- Carries the lift motor of a robot arm on top of an upright column.
- Datum: the centre of the column's top face, which is 10 mm thick and 70 mm wide. It has M5 threads 20 mm to either side of the centre.
- Motor: NEMA 23, 56.4 mm square, standing on the plate with its lead screw pointing down. Its axis is 13 mm in front of the datum and 55 mm to the side. The centring boss is 38.1 mm wide and 1.6 mm high; the 5 mm flange has clearance holes for M5 on a 47.14 mm square.
- The raised slide comes within 3 mm of the column's top level, so nothing may hang lower than that.
- Load: the stalled motor pushes up with about 2π × 1.0 N m / 0.002 m × 0.3 = 940 N.
- Needed: 300 a year.

This is a bracket loaded in bending, because the motor stands 55 mm beside the column. A flat plate is enough, and leaves the space below free for the slide.

The worst section lies across the nearer column screw, 35 mm from the motor's axis, where 51 mm of width remains beside the hole. With 8 mm of thickness the bending stress at stall is 940 × 35 / (51 × 8² / 6) = 60 MPa, low for 6061-T6.

The motor end is 60 mm wide, just over the motor's own square, and one side runs in at a slant toward the column. A 38.6 mm hole takes the boss with 0.25 mm of play all round and lets the screw through.

The motor's holes are tapped M5 in the plate. M5 × 12 screws enter from above and reach 7 mm into the 8 mm, so none sticks out toward the slide.

The outline and large hole are laser-cut, the small holes are drilled in a jig, and the plate is tumbled and anodised.

CAD program (build123d, mm):

```python
"""Lift plate. Its underside, on the column, is z = 0; the datum lies at x = 21, y = 0, and the front is toward +x."""

from build123d import *

PLATE = 8
WALL = 10
RAIL_HEIGHT = 16
COLUMN_X = (RAIL_HEIGHT, RAIL_HEIGHT + WALL)
LIFT_SCREW = (34, -55)
CLEAR = {3: 3.4, 4: 4.5, 5: 5.5, 6: 6.6}
RIGHT = (1, 0, 0)
BACK = (0, 1, 0)
UP = (0, 0, 1)
BELOW = (Align.CENTER, Align.CENTER, Align.MAX)
CUT = Mode.SUBTRACT


def grid(du, dv, at=(0, 0), nu=2, nv=2):
    return [(at[0] + du * (i - (nu - 1) / 2), at[1] + dv * (j - (nv - 1) / 2)) for i in range(nu if du else 1) for j in range(nv if dv else 1)]


def on(way, level, points=((0, 0),)):
    """Places on the face that looks along way; the points are the other two coordinates, in the order x, y, z."""
    k = [abs(v) for v in way].index(1)
    return [Location(Plane((*p[:k], level, *p[k:]), x_dir=BACK if k == 0 else RIGHT, z_dir=way)) for p in points]


def within(place, spots):
    return [place * spot for spot in spots]


MOTOR_SCREWS = grid(31, 31)
BIG_MOTOR_SCREWS = grid(47.14, 47.14)
COLUMN_SCREWS = grid(0, 40, (sum(COLUMN_X) / 2, 0))


def outline(*corners, mode=Mode.ADD):
    """A polygon of corners (u, v) or (u, v, radius), anticlockwise."""
    with BuildSketch(mode=Mode.PRIVATE) as shape:
        Polygon(*[c[:2] for c in corners], align=None)
        for u, v, r in (c for c in corners if len(c) == 3):
            fillet(shape.vertices().sort_by_distance((u, v, 0))[0], r)
    add(shape.sketch, mode=mode)


def holes(spots, d, depth):
    with Locations(*spots):
        Cylinder(d / 2, depth, align=BELOW, mode=CUT)


def motor_seat(place, thickness, big=False):
    """NEMA 17, or NEMA 23 with its holes tapped M5."""
    holes([place], 38.6 if big else 22.5, thickness)
    holes(within(place, on(UP, 0, BIG_MOTOR_SCREWS if big else MOTOR_SCREWS)), 5 if big else CLEAR[3], thickness)


x, y = LIFT_SCREW
with BuildPart() as p:
    with BuildSketch():
        outline((x - 30, y - 30, 4), (x + 30, y - 30, 4), (x + 30, y + 30, 4), (COLUMN_X[1] + 4, 30, 4), (x - 30, 30, 4))
    extrude(amount=PLATE)
    motor_seat(Pos(x, y, PLATE), PLATE, big=True)
    holes(on(UP, PLATE, COLUMN_SCREWS), CLEAR[5], PLATE)

result = p.part
```
